Background: the control cabinet of a press robot has a fixed back and a fixed skirt. Above the skirt, a removable cover closes the front and both sides. A flat top is welded to it.

Datum: x = 0 at the back's outer face, with the cabinet toward -x; y = 0 in the middle; z = 0 at the skirt's upper edge.

- The back's rim ends at x = -20; a foam strip pressed to 2 mm lies on it
- Skirt outline to follow: 425.8 mm wide, front at x = -290, front corners of 60 mm radius
- Top's underside at z = 443
- Isolator handle on the front at y = 116, z = 25, for a 22.5 mm hole
- An M4 screw into the cabinet floor's cheek at x = -45, z = 10, +y side
- An outlet filter, 124 mm square with M4 on a 105 mm square, on the +y side where warm air gathers
- 230 V inside: an earth lead from the back ends on an M4 weld stud with a 12 mm contact flange, inside the +y side at x = -150, z = 114
- One person lifts it off; dusty hall; 400 a year

One strip of 1.9 mm steel makes the front and both sides, so there is no seam in sight. It is laser-cut with all its holes and then rolled at the two front corners. A 60 mm radius is too large for an ordinary brake bend.

The sides end at x = -22, where they press on the foam. The hood is 443 mm high and weighs about 6 kg, or 8 kg with its top, which one person can lift.

The filter needs a large opening: 112 mm in diameter, at x = -150 and z = 356. That is high enough for the warm air, and the filter's frame still lies wholly on the flat part of the side. Four holes for press nuts surround it, because 1.9 mm of sheet holds too little M4 thread. The isolator's hole and the side screw's hole are cut to their neighbours. The earth stud is a separate piece, welded to the bare sheet: foam and paint would otherwise insulate the hood from the earthed back. Powder coating follows once the top is welded on and ground flush; the stud's thread and contact flange are masked for it.

CAD program (CadQuery, mm):

```python
"""Cabinet hood. The part that comes off for service; z = 0 is its lower edge."""

import cadquery as cq

THIN = 1.9
CLEAR = {3: 3.4, 4: 4.5, 5: 5.5, 6: 6.6, 8: 9, 12: 13.5, 16: 18}
PRESS_NUT = {4: (5.5, 7, 3.2), 5: (6.5, 8, 4)}
CABINET_W, CABINET_H, CABINET_D, CABINET_R, SKIRT_H, RIM = 422, 557, 290, 60, 114, 20  # width and height inside
COVER_GAP = 2
HOOD_SCREW = (-45, 124)
ISOLATOR_YZ = (116, 139)
FAN_HOLES = 105
VENT_XZ = (-150, 470)
VENT_D = 112


def cover_block(inset, height):
    """The space within the cabinet's covers, so far inside their outer face."""
    side, nose, r = CABINET_W / 2 + THIN - inset, inset - CABINET_D, CABINET_R - inset
    return (
        cq.Workplane("XY", origin=(nose, 0, 0))
        .box(-RIM - COVER_GAP - nose, 2 * side, height, centered=(False, True, False))
        .edges("|Z and <X")
        .fillet(r)
    )


def cover_wrap(height):
    return cover_block(0, height).cut(cover_block(THIN, height))


nose = cq.Workplane("YZ", origin=(-CABINET_D, 0, -SKIRT_H))
side = cq.Workplane("XZ", origin=(0, CABINET_W / 2 + THIN, -SKIRT_H))

isolator = nose.moveTo(*ISOLATOR_YZ).circle(22.5 / 2).extrude(THIN)
hood_screw = side.moveTo(*HOOD_SCREW).circle(CLEAR[4] / 2).extrude(THIN)
vent = side.moveTo(*VENT_XZ).circle(VENT_D / 2).extrude(THIN)  # the warm air leaves here
# For press nuts.
vent_screws = (
    side.center(*VENT_XZ)
    .rarray(FAN_HOLES, FAN_HOLES, 2, 2)
    .circle(PRESS_NUT[4][0] / 2)
    .extrude(THIN)
)

hood = (
    cover_wrap(CABINET_H - SKIRT_H)
    .cut(isolator)
    .cut(hood_screw)
    .cut(vent)
    .cut(vent_screws)
)

result = hood
```
